The thumb lever of a bicycle shifter needs a core that turns through 76° on an 8.84 mm journal, between two 17 mm faces set 2.2 mm apart. With the journal as origin, a pawl pin with a 4.44 mm tail stands on it 17 mm out at 178°, a fixed stop 7 mm wide and 11.5 to 13 mm out at 120° must end the swing both ways, and a plastic thumb pad is carried with its middle near (47, −27), 54 mm from the axis; a return spring hooks in 10.6 mm out at 5°, and the pawl's spring hooks in beside its pin. The thumb pushes with up to 60 N in the plane of the swing, the pawl answers with 270 N, and we need 500,000 a year that resist wet roads.

All of these points lie in one plane, so a flat blank does the whole job without a bend. It is C45 steel from a progressive die, hardened for the stop faces and the bearing hole, and painted.

The thickness is 2 mm, which leaves 0.2 mm of play between the bearing faces. The journal's hole is 9 mm, 0.16 mm over the journal.

Round the hub the edge is cut back between two shoulders. The fixed stop stands in this recess, and the shoulders meet it at either end of the 76°.

Towards the pad the arm tapers. Two 3 mm holes there let the pad's plastic run through and lock. At the first of them the section is about 9 mm wide; 60 N acting 17 mm further out bends it with about 40 MPa, so the holes cost no needed strength. Two smaller holes take the springs' hooks.

The model, in CadQuery:

```python
"""Thumb arm."""

from math import acos, cos, degrees, hypot, radians, sin, tan
import cadquery as cq


def polar(r, angle, *corner):
    return (r * cos(radians(angle)), r * sin(radians(angle)), *corner)


def turned(points, angle, origin=(0, 0)):
    """Points of a frame that stands at origin, turned by angle."""
    c, s = polar(1, angle)
    return [(origin[0] + x * c - y * s, origin[1] + x * s + y * c, *corner) for x, y, *corner in points]


THUMB_STROKE = 76
THUMB_T = 2
RIVET_D = 4.5
DRIVE_AT = 178
DRIVE_PIN = polar(17, DRIVE_AT)
JOURNAL_D = 9
TAB_AT = 120
TAB_W = 7
THUMB_ARM = [(55.6, -24.1, 2.5), (58.5, -18.8, 2.5), (24, 4.5, 15), *turned([(13.6, -TAB_W / 2, 0.5), (10.7, -TAB_W / 2, 0.4)], TAB_AT - THUMB_STROKE),
             polar(11.6, 62, 8), polar(11.6, 100, 9), *turned([(10.7, TAB_W / 2, 0.4), (13.6, TAB_W / 2, 0.5)], TAB_AT),
             *turned([(21.2, -3.2, 4.2), (21.2, 3.4, 4.2)], DRIVE_AT), (-4, -12.5, 12), (26, -9.3, 20)]
THUMB_KEYS, KEY_D = [(37, -9.5), (47, -15.5)], 3  # the paddle's plastic runs through these holes
THUMB_SPRING = dict(wire=1, hand=-1, low=polar(10.6, 5))
DRIVE_SPRING = dict(wire=0.5, hand=-1, low=(-5.5, 1))


def outline(corners):
    """A polygon of (x, y, corner radius)."""
    points = [cq.Vector(x, y) for x, y, _ in corners]
    bends = []
    for before, at, after, (*_, r) in zip(points[-1:] + points, points, points[1:] + points, corners):
        u, v = (before - at).normalized(), (after - at).normalized()
        half, inward = acos(u.dot(v)) / 2, (u + v).normalized()
        bend = [at + u * (r / tan(half)), at + inward * (r / sin(half) - r), at + v * (r / tan(half))]
        bends.append([(p.x, p.y) for p in bend])
    wire = cq.Workplane("XY").moveTo(*bends[-1][-1])
    for start, middle, end in bends:
        wire = wire.lineTo(*start).threePointArc(middle, end)
    return wire.close()


def hook_hole(s, d, origin=(0, 0), angle=0):
    """A hole whose wall the low leg's hook bears on."""
    at = s["low"]
    return turned([at], angle - s["hand"] * degrees((d / 2 - 0.65 * s["wire"]) / hypot(*at)), origin)[0], d


THUMB_HOLES = [((0, 0), JOURNAL_D), (DRIVE_PIN, RIVET_D), *((at, KEY_D) for at in THUMB_KEYS),
               hook_hole(THUMB_SPRING, 2.4), hook_hole(DRIVE_SPRING, 2.4, DRIVE_PIN, DRIVE_AT)]

profile = outline(THUMB_ARM)
for at, d in THUMB_HOLES:
    profile = profile.moveTo(*at).circle(d / 2)

result = profile.extrude(THUMB_T)
```
